Please design the link between two joint drives at a robot's shoulder: one spreads the arm, the other, below it, twists it.

Measure from the point where both axes cross, x to the side, y back, z up. The upper drive is a case 44 mm square lying along y, from y = -22 to 22. Each side flank (x = ±22) has tapped M2.5 holes at z = -14.5, y = -15 and 10. The lower drive's output face is at z = -26, facing up. It has a round flange of 25 mm in a bearing whose inner ring your part must clamp, from 1.5 mm below that face; touch nothing beyond 27.4 mm diameter there. The flange has three M2.5 threads on an 8.5 mm radius at 90, 210 and 330 degrees, and three 3 mm pins, 2.1 mm proud, on 8.25 mm at 30, 150 and 270.

Peak torque is 10 N m about either axis. Stay within x = ±28 and y = ±22. 200 a year.

Between case and output face there are just 4 mm, so the base is a 4 mm plate and everything else goes round it. Two lips, 2.5 mm thick and 11 mm high, clasp the flanks with 0.05 mm of play a side and take the four side screws. When the arm spreads at 10 N m, each lip carries 10,000 / 44 = 230 N, shared by two screws.

Under the base a rim of 25.04 mm bore and 27.4 mm outside reaches down 1.5 mm. It centres on the flange and clamps the inner ring. The pins enter 3.03 mm holes and carry the twist, about 400 N each. The output screws' heads must not touch the case above, so they are sunk, with 2.2 mm left under them.

I mill it from 6061-T6, rim and outline from one side, then the channel. Rim and pin holes come from the same clamping, because all must fit the flange at once.

The model, in CadQuery:

```python
"""Arm bracket. Under the shoulder roll module, on the arm's yaw output."""

import cadquery as cq

LEAD_IN = 0.3  # chamfer on seats, spigots and shaft ends
SLIP = 0.04  # play of running fits and bonded seats
CLEAR = 2.9  # ISO 273 medium
SINK = 5.2  # counterbores

PIN_ORBIT = 8.25
PILOT_H = 1.5

SIDE = 44
LENGTH = 44
BEARING_BORE = 25
RIM_D = 27.4  # of the links' pilot rim, which bears on the inner ring
BOLT_R = 8.5
MOUNT = 14.5  # side holes, from the middle of each flank
ROWS = (7, 32)  # side holes, behind the output face

LINK_T = 4
LINK_GRIP, DOWEL_HOLE = 2.2, 3.03  # under the sunk heads of the output screws
LIP_T, LIP_L, FIT = 2.5, 12, 0.05  # lips that clasp a module's flanks, and their play a side

SEAT_Z = -SIDE / 2  # inner face of the plate
OUTPUT_Z = SEAT_Z - LINK_T


def pilot_rim():
    """The rim of a driven link: it centres on the output flange and clamps the bearing's inner ring."""
    bore, r = (BEARING_BORE + SLIP) / 2, RIM_D / 2
    return (
        cq.Workplane("XZ", origin=(0, 0, OUTPUT_Z))
        .polyline([(bore, 0), (bore, LEAD_IN - PILOT_H), (bore + LEAD_IN, -PILOT_H), (r, -PILOT_H), (r, 0)])
        .close()
        .revolve(360, (0, 0), (0, 1))
    )


# plate with two lips
bracket = (
    cq.Workplane("XY", origin=(0, -2.5, OUTPUT_Z))
    .box(SIDE + 2 * (FIT + LIP_T), 33, LINK_T + LIP_L - 1, centered=(True, True, False))
    .edges("|Z")
    .fillet(1)
)
channel = cq.Workplane("XY", origin=(0, 0, SEAT_Z)).rect(SIDE + 2 * FIT, 60).extrude(SIDE / 2)
bracket = bracket.cut(channel).union(pilot_rim())

# output screws and dowels
seat = cq.Workplane("XY", origin=(0, 0, SEAT_Z))
bracket = (
    bracket.copyWorkplane(seat)
    .polarArray(BOLT_R, 90, 360, 3)
    .cboreHole(CLEAR, SINK, LINK_T - LINK_GRIP)
    .copyWorkplane(seat)
    .polarArray(PIN_ORBIT, 30, 360, 3)
    .hole(DOWEL_HOLE)
)

# screws through the lips into the module's flanks
flank_screws = (
    cq.Workplane("YZ")
    .pushPoints([(row - LENGTH / 2, -MOUNT) for row in ROWS])
    .circle(CLEAR / 2)
    .extrude(SIDE, both=True)
)
result = bracket.cut(flank_screws)
```
